Dust and water jets have to be kept out round the front door and the rear panel of an outdoor IP65 cabinet, with one gasket on each, 16,000 a year. The gasket is bonded in a track 24.2 mm wide and 6 mm deep with 2 mm root radii, whose centreline is a rectangle of 374 x 868 mm, and it closes on a lip 4 mm thick on that same line, which stands 9 mm from the track's floor when shut. Play and bending may widen this gap by an estimated 2 mm, while hinges and lock are sized for a total push of about 990 N.

The height follows from the gap and how much it can vary. At 15 mm the bead lets the lip in by 15 - 9 = 6 mm, or 40%. If play and bending take 2 mm, 4 mm remain, still 27%. A 12 mm bead would be left with only 1 mm.

It has to be soft as well. The lip line is 2 x (374 + 868) = 2,484 mm long, so 990 N allows 0.4 N per mm. Polyurethane foam can be made that soft; the grade has to be tested at this squeeze.

The gasket is foamed in a mould as an endless ring, since a strip cut to length would have a butt joint that could leak. It is 24 mm wide, which fills the track and leaves 10 mm of foam on either side of the lip. The back edges are rounded to 2 mm to fit the track's corners, the front edges to 5 mm.

The part in build123d (millimetres):

```python
"""Gasket."""

from math import radians, tan
from build123d import *

WIDTH = 500
HEIGHT = 1000
WALL = 4
DRAFT = 1
CORNER_R = WALL / 2
LEAN = tan(radians(DRAFT))
SEAM_Z = 70
FRAME = 65
GASKET_X, GASKET_Y = WIDTH / 2 - FRAME + WALL / 2, HEIGHT / 2 - SEAM_Z + WALL  # its middle lies on the lip
GASKET_WIDTH = 24
GASKET_HEIGHT = 15


def prism(length, width, height, corner=0, at=(0, 0, 0), draft=DRAFT):
    """A block that stands on `at`, or hangs from it if its height is negative, and narrows by the draft."""
    with BuildPart() as block:
        with BuildSketch():
            if not corner:
                Rectangle(length, width)
            elif 2 * corner == length == width:
                Circle(corner)
            elif 2 * corner == width:
                SlotOverall(length, width)
            else:
                RectangleRounded(length, width, corner)
        extrude(amount=abs(height), taper=draft)
    return Pos(at) * Rot(180 * (height < 0), 0, 0) * block.part


def ring(offset, width, height, z=-WALL):
    """A rib that hangs from z and runs round the opening, offset from the middle of the lip."""
    outer, inner = offset + width / 2, offset - width / 2 + height * LEAN
    with BuildPart() as rib:
        add(prism(2 * (GASKET_X + outer), 2 * (GASKET_Y + outer), -height, max(5 + outer, 3), (0, 0, z)))
        add(prism(2 * (GASKET_X + inner), 2 * (GASKET_Y + inner), height, max(5 + inner, 3), (0, 0, z - height)), mode=Mode.SUBTRACT)
    return rib.part


with BuildPart() as gasket:  # polyurethane, foamed in a mould instead of in its track
    add(ring(0, GASKET_WIDTH, GASKET_HEIGHT, 0))
    fillet(gasket.edges().group_by(Axis.Z)[0], 5)
    fillet(gasket.edges().group_by(Axis.Z)[-1], CORNER_R)  # to the corners of its track

result = gasket.part
```
